This is the visible shell of a robot cleaner's charging dock. It covers mains parts, so it must resist fire and fingers.

Origin on the floor under the tower's middle, x toward the robot.
- **Base plate:** top at z 3.3. Screw towers at x -14, y ±40 end at z 76 (2.9 mm screws, from below). Foot screws at x 34, y ±55, 2.2 mm, from pads at z 4.5.
- **Mains inlet:** 11 mm wide, up to z 24.3, facing out at x -8, y 64.
- **Infrared beams:** forward at z 56, y 0 and ±30, behind a dark window 2 mm thick that you must seat flush.
- **Charging contacts:** 7 mm wide at x 88, y ±42.5, standing up to z 10.6.
- **Parked robot:** flat underside at z 10. Its caster swings within 20 mm of x 85, y 0, and rolls on the floor.

It stands in living rooms, against a wall. 300,000 a year.

One shell does both jobs: a tower for the electronics and a low foot that slides under the robot. Injection moulding in flame-retardant ABS suits the volume and the mains parts inside.

The foot falls from 15.5 mm at the tower to 8.8 mm, which leaves 1.2 mm under the parked robot, and reaches out to x 104 to surround the contacts. A notch 48 mm wide, flared upward, opens it from x 60 so that the caster stays on the floor. Two holes 8.2 mm wide let the contacts through.

The tower is 53 x 129 mm and 93 mm high, with 13 mm corners and 2.4 mm walls at the rear. Its front is recessed by 2 mm for the window, with a 1.9 mm wall behind it to bond to. Three holes of 14 x 12 mm in that wall pass the beams.

The inlet's notch is open at the bottom, so the shell drops over the finished base. The notch narrows to 11.4 mm at its top and ends at z 24.5, which leaves the inlet 0.2 mm a side and above. In a notch of the inlet's exact size, 11.0 mm wide and up to z 24.3, an inlet slightly over size would bind or hold the shell up. Bosses inside meet the base's towers and foot pads, and all screws stay hidden underneath.

The part in CadQuery (millimetres):

```python
"""Dock body."""

import math
import cadquery as cq

DRAFT = 0.6
MEDIUM = 2.4
LEFT, RIGHT = -1, 1
SIDES = (LEFT, RIGHT)
SMALL, LARGE = 2.2, 2.9
PILOT = {SMALL: 1.75, LARGE: 2.3}
BOSS = {SMALL: 4.8, LARGE: 6}
BAND_T = 2
PAD_AT = (-127, 42.5)
DOCK_D, DOCK_W, DOCK_H, DOCK_R, DOCK_Z, DOCK_NOSE = 53, 129, 93, 13, 1.5, 104
DOCK_WINDOW = (-1.5, 18, 90)  # back edge, bottom, top
FOOT_HIGH, FOOT_LOW, FOOT_KNEE, FOOT_NOTCH = 15.5, 8.8, 66, (60, 24)
CONTACT_X = 88
CONTACT_W = 7
DOCK_TOWERS, DOCK_TOWER_TOP, DOCK_SCREWS = [(-14, 40)], 76, [(34, 55)]
BEACON_Z = 50
BEACON_Y = 30
INLET_X = -8
BASE_TOP = DOCK_Z + 1.8


def both(*points):
    """Each point on the left, then on the right."""
    return [(x, s * y) for x, y in points for s in SIDES]


def poly(*points):
    return cq.Sketch().polygon([*points, points[0]])


def rect(x0, x1, y0, y1):
    return poly((x0, y0), (x1, y0), (x1, y1), (x0, y1))


def prism(sketch, z0, z1, draft=DRAFT):
    """Has the sketch's size at z0 and narrows toward z1."""
    return cq.Workplane("XY", origin=(0, 0, z0)).placeSketch(sketch).extrude(z1 - z0, taper=draft)


def across(points, y0, y1):
    """A section in x and z, drawn along y."""
    return cq.Workplane("XZ", origin=(0, y0, 0)).polyline(points).close().extrude(y0 - y1)


def turned(*points):
    """A section in r and z, revolved about z."""
    return cq.Workplane("XZ").polyline(points).close().revolve(360, (0, 0, 0), (0, 1, 0))


def bore(d, z0, z1, draft=0, lead=0.3):
    """A hole from z0 to z1 with a lead-in chamfer at its mouth."""
    way, end = math.copysign(1, z1 - z0), d / 2 - abs(z1 - z0) * math.tan(math.radians(draft))
    return turned((0, z0), (d / 2 + lead, z0), (d / 2, z0 + way * lead), (end, z1), (0, z1))


def bosses(body, screw, z0, z1, centres, depth=None):
    """Screw bosses from z0; the pilot holes go in at z1."""
    height = abs(z1 - z0)
    r = (BOSS[screw] + round(height / 50, 1)) / 2
    boss = turned((0, z0), (r, z0), (r - height * math.tan(math.radians(DRAFT)), z1), (0, z1))
    pilot = bore(PILOT[screw], z1, z1 + math.copysign(depth or height + 0.5, z0 - z1), draft=DRAFT)
    for x, y in centres:
        body = body.union(boss.translate((x, y, 0))).cut(pilot.translate((x, y, 0)))
    return body


def tower_plan(inset=0, taper=0):
    x, y = DOCK_D / 2 - inset, DOCK_W / 2 - inset
    plan = poly((-x, -y - taper), (x, taper - y), (x, y - taper), (-x, y + taper))
    return plan.vertices().fillet(DOCK_R - inset).reset()


def tower_body(inset=0, taper=0, top=DOCK_H):
    return prism(tower_plan(inset, taper), DOCK_Z, top)


def foot_plan(inset=0):
    plan = rect(0, DOCK_NOSE - inset, inset - DOCK_W / 2, DOCK_W / 2 - inset)
    return plan.vertices(">X").fillet(18 - inset).reset()


def caster_notch(by=0):
    notch = rect(FOOT_NOTCH[0] - by, 200, -FOOT_NOTCH[1] - by, FOOT_NOTCH[1] + by)
    return notch.vertices().fillet(12 + by).reset()


def foot_body(inset=0):
    profile = [
        (-5, 0),
        (110, 0),
        (110, 1.6 - inset),
        (96 - inset / 3, FOOT_LOW - inset),
        (FOOT_KNEE, FOOT_LOW - inset),
        (DOCK_D / 2 - 6, FOOT_HIGH - inset),
        (-5, FOOT_HIGH - inset),
    ]
    return (
        prism(foot_plan(inset), DOCK_Z, 20)
        .intersect(across(profile, -100, 100))
        .cut(prism(caster_notch(1.1 * inset), DOCK_Z, 20, -28))
    )


def window_zone():
    back, low, high = DOCK_WINDOW
    return across([(back, low), (60, low), (60, high), (back + 0.9, high)], -100, 100).edges("|Y").fillet(3)


def inlet_notch():
    """Clears the inlet, 11 wide and 21 high, by 0.2 a side and above."""
    return across(
        [(INLET_X - 6, 0), (INLET_X + 6, 0), (INLET_X + 5.7, BASE_TOP + 21.2), (INLET_X - 5.7, BASE_TOP + 21.2)],
        DOCK_W / 2 - 5,
        DOCK_W / 2 + 1,
    )


def beam_holes():
    return (
        cq.Workplane("YZ", origin=(15, 0, 0))
        .pushPoints([(y, BEACON_Z + 6) for y in (-BEACON_Y, 0, BEACON_Y)])
        .rect(14, 12)
        .extrude(25)
        .edges("|X")
        .fillet(2)
    )


def contact_holes():
    return (
        cq.Workplane("XY", origin=(0, 0, DOCK_Z))
        .pushPoints(both((CONTACT_X - 0.25, PAD_AT[1])))
        .rect(15.5, CONTACT_W + 1.2)
        .extrude(20 - DOCK_Z)
        .edges("|Z")
        .fillet(1)
    )


dock = tower_body().faces(">Z").edges().fillet(1.5)
dock = dock.union(foot_body())
dock = dock.cut(window_zone().cut(tower_body(BAND_T, 0.4)))
rear = prism(rect(-40, DOCK_WINDOW[0] - 2, -80, 80), DOCK_Z, DOCK_H)
dock = (
    dock.cut(tower_body(MEDIUM, top=DOCK_H - MEDIUM).intersect(rear))
    .cut(tower_body(BAND_T + 1.9, top=DOCK_H - MEDIUM))
    .cut(foot_body(1.8))
    .cut(prism(tower_plan(1.8), DOCK_Z, BASE_TOP, 0))
)
# Beam holes, contact holes, the mains inlet's notch and the screw bosses
dock = dock.cut(beam_holes()).cut(inlet_notch()).cut(contact_holes())
dock = bosses(dock, LARGE, DOCK_H - MEDIUM, DOCK_TOWER_TOP, both(*DOCK_TOWERS))
dock = bosses(dock, SMALL, FOOT_HIGH - 3, BASE_TOP + 1.2, both(*DOCK_SCREWS), depth=6.4)

result = dock
```
